- Sets the output voltage of a power supply, turned by finger and thumb; 1,000 a year, indoors.
- Datum: the potentiometer's axis, and the front trim around it as zero; distances run outward (mm).
- Shaft: 6 diameter, tip at 15.5. Its last 10 have a flat that faces down and leaves 4.5 of thickness.
- Around the shaft: a washer of 11.6 diameter and a nut that reaches 2, and a bush of 7 diameter that reaches 2.5. Both should be hidden.
- The shaft turns 300° between stops; the knob must not slip there, and must not rub on the trim.
- It must come off for service.

The nut decides the base. A skirt of 16 mm hides it, and a recess inside, 13 mm wide and 2.5 mm deep, clears washer, nut and bush when the knob sits 1 mm off the trim.

Above the 5 mm skirt the grip narrows to 12.5 mm, a comfortable size between finger and thumb. The whole knob is 18.5 mm long. I turn it from 6061-T6 bar, which needs no mould at this volume, and anodise it.

The bore is 6.1 mm, a stock drill for the 6 mm shaft, and 15 mm deep. The shaft enters 14.5 mm, so it doesn't touch the bottom and the 1 mm gap at the trim can be set.

A radial hole for an M2.5 set screw lies 10 mm from the base, near the middle of the shaft's flat. The screw presses on the flat, so the torque at the stops doesn't depend on friction, and one turn of a key frees the knob.

The model, in CadQuery:

```python
"""Knob. Its base lies on z = 0, 1 mm out from the trim; z runs outward, and -y is down."""

import math
import cadquery as cq

KNOB_D = 16
KNOB_SKIRT = 5
GRIP_D = 12.5
KNOB_L = 18.5
KNOB_BORE, KNOB_DEEP, KNOB_RECESS, SET_SCREW, SET_SCREW_AT = 6.1, 15, (13, 2.5), 2.5, 10  # for a 6 mm D shaft

tip = KNOB_DEEP + KNOB_BORE / 2 / math.tan(math.radians(59))
knob = (
    cq.Workplane("XZ")
    .polyline([
        (KNOB_RECESS[0] / 2, 0), (KNOB_D / 2, 0), (KNOB_D / 2, KNOB_SKIRT - 1), (KNOB_D / 2 - 1, KNOB_SKIRT), (GRIP_D / 2, KNOB_SKIRT),
        (GRIP_D / 2, KNOB_L - 0.5), (GRIP_D / 2 - 0.5, KNOB_L), (0, KNOB_L), (0, tip), (KNOB_BORE / 2, KNOB_DEEP),
        (KNOB_BORE / 2, KNOB_RECESS[1]), (KNOB_RECESS[0] / 2, KNOB_RECESS[1]),
    ])
    .close()
    .revolve(360, (0, 0, 0), (0, 1, 0))
)
set_screw = cq.Workplane("XZ", origin=(0, 0, SET_SCREW_AT)).circle(SET_SCREW / 2).extrude(GRIP_D)  # tapped

result = knob.cut(set_screw)
```
